We need a post that ties a quadcopter's floor plate to its top deck at the tail. The two faces are 29 mm apart, and the post stands square between them.

An M3 x 8 screw enters at each end, through 3 mm of floor and 2.5 mm of deck. Plastic sleeves slide over the post from above. Their bores are 5.3 mm, and the lower one has three crush ribs on a 4.9 mm circle that must grip it.

When someone pulls the battery plug, count on 50 N of tension in one post. It lives outdoors, in wet grass. Two go in each craft: 3,000 a year.

The sleeves settle the diameter. At 5 mm the post slips into the 5.3 mm bores and squeezes the ribs by about 0.05 mm each. It also leaves a 1 mm wall round an M3 thread.

I turn it from 6061-T6 bar, anodised against the wet, and cut to 29 mm. At the thread the section is π/4 × (5² − 3²) = 12.6 mm², so 50 N gives only 4 MPa.

The screws enter by 5 and 5.5 mm. Threads 7.5 mm deep leave at least 2 mm beyond their tips, so a screw always tightens on the plate before it runs out of thread. The 2.5 mm core hole runs right through. A 0.3 mm chamfer at each end leads the sleeves on.

The part in CadQuery (millimetres):

```python
"""Rear standoff."""

import cadquery as cq

M3, M3_CORE = 3, 2.5
BOTTOM_T = 3
ARM_T = 6
MIDDLE_T = 3
BAY_H = 20
BOTTOM_Z = 3
ARM_Z = BOTTOM_Z + BOTTOM_T
MIDDLE_Z = ARM_Z + ARM_T
BAY_Z = MIDDLE_Z + MIDDLE_T
TOP_Z = BAY_Z + BAY_H
POST_D, POST_THREAD, POST_EDGE = 5, 7.5, 0.3
length = TOP_Z - ARM_Z
d = POST_D
edge = POST_EDGE

rod = (
    cq.Workplane("XY")
    .circle(d / 2)
    .extrude(length)
    .edges("%CIRCLE")
    .chamfer(edge)
    .faces(">Z")
    .workplane()
    .cboreHole(M3_CORE, M3, POST_THREAD)
    .faces("<Z")
    .workplane()
    .hole(M3, POST_THREAD)
)

result = rod
```
